One long M8 rod pulls the sections of a glider's hull together. Its forward end screws into a fixed plate; this part sits on its aft end, and turning it from outside tightens the rod.

- It goes in through an M16 × 1.5 port, 14.4 mm clear, into a 14.5 mm bore.
- Its seat is the floor of that bore, round a 9 mm hole through which the rod comes. The rod stands 10 mm above the seat.
- The port's plug ends 22 mm above the seat.
- After tightening, the hull is pumped out through the same port, so air must pass the seated part.
- Pull: 1.1 kN when drawn up at 1.7 N m, and 1.8 kN if gas inside reaches the relief valve's 0.55 bar.
- It must turn the rod both ways without coming off it.
- Salt air when opened. 50 a year.

The port sets the outside: 14 mm passes the thread and leaves 0.25 mm round it in the bore. The length is 20 mm, 2 mm short of the plug. I turn it from 316 stainless, since it meets salt air at every opening and bears on the seat.

From below, an M8 thread 11 mm deep takes the rod's 10 mm. High-strength locking compound joins them for good; it holds about 10 N m against the 1.7 N m needed, so head and rod turn as one. From above, a broached 6 mm hexagon, 6 mm deep, takes a common key.

A seated head would shut off the air, so a slot 3 mm wide and 1.5 mm deep runs right across its underside. Air comes up beside the rod, through the slot and past the head. The seat that remains is about 57 mm², which gives 32 MPa at 1.8 kN.

The part in CadQuery (millimetres):

```python
"""Tie rod head."""

import math
import cadquery as cq

LEAD_IN = 0.5
TIE_ROD_D = 8
TIE_ROD_PITCH = 1.25  # ISO 261
TIE_HEAD_D = 14
TIE_HEAD_L = 20
TIE_HEAD_THREAD = 10
TIE_HEAD_KEY = (6, 6)
TIE_HEAD_SLOT = (3, 1.5)  # the hull is pumped out through it, under the seated head

thread_depth = TIE_HEAD_THREAD + 1
pilot_d = TIE_ROD_D - TIE_ROD_PITCH
pilot_depth = thread_depth + 2 * TIE_ROD_PITCH

head = (
    cq.Workplane("XY")
    .circle(TIE_HEAD_D / 2)
    .extrude(TIE_HEAD_L)
    .edges("%CIRCLE")
    .chamfer(LEAD_IN)
    # tapped hole and its pilot, from below
    .faces("<Z")
    .workplane()
    .hole(TIE_ROD_D, thread_depth)
    .faces("<Z")
    .workplane()
    .hole(pilot_d, pilot_depth)
    # hexagon key socket, drilled through to the thread
    .faces(">Z")
    .workplane()
    .hole(TIE_HEAD_KEY[0], TIE_HEAD_L - TIE_HEAD_THREAD)
    .faces(">Z")
    .workplane()
    .polygon(6, 2 * TIE_HEAD_KEY[0] / math.sqrt(3))
    .cutBlind(-TIE_HEAD_KEY[1])
)

slot = cq.Workplane("XY").box(TIE_HEAD_L, *TIE_HEAD_SLOT, centered=(True, True, False))

result = head.cut(slot)
```
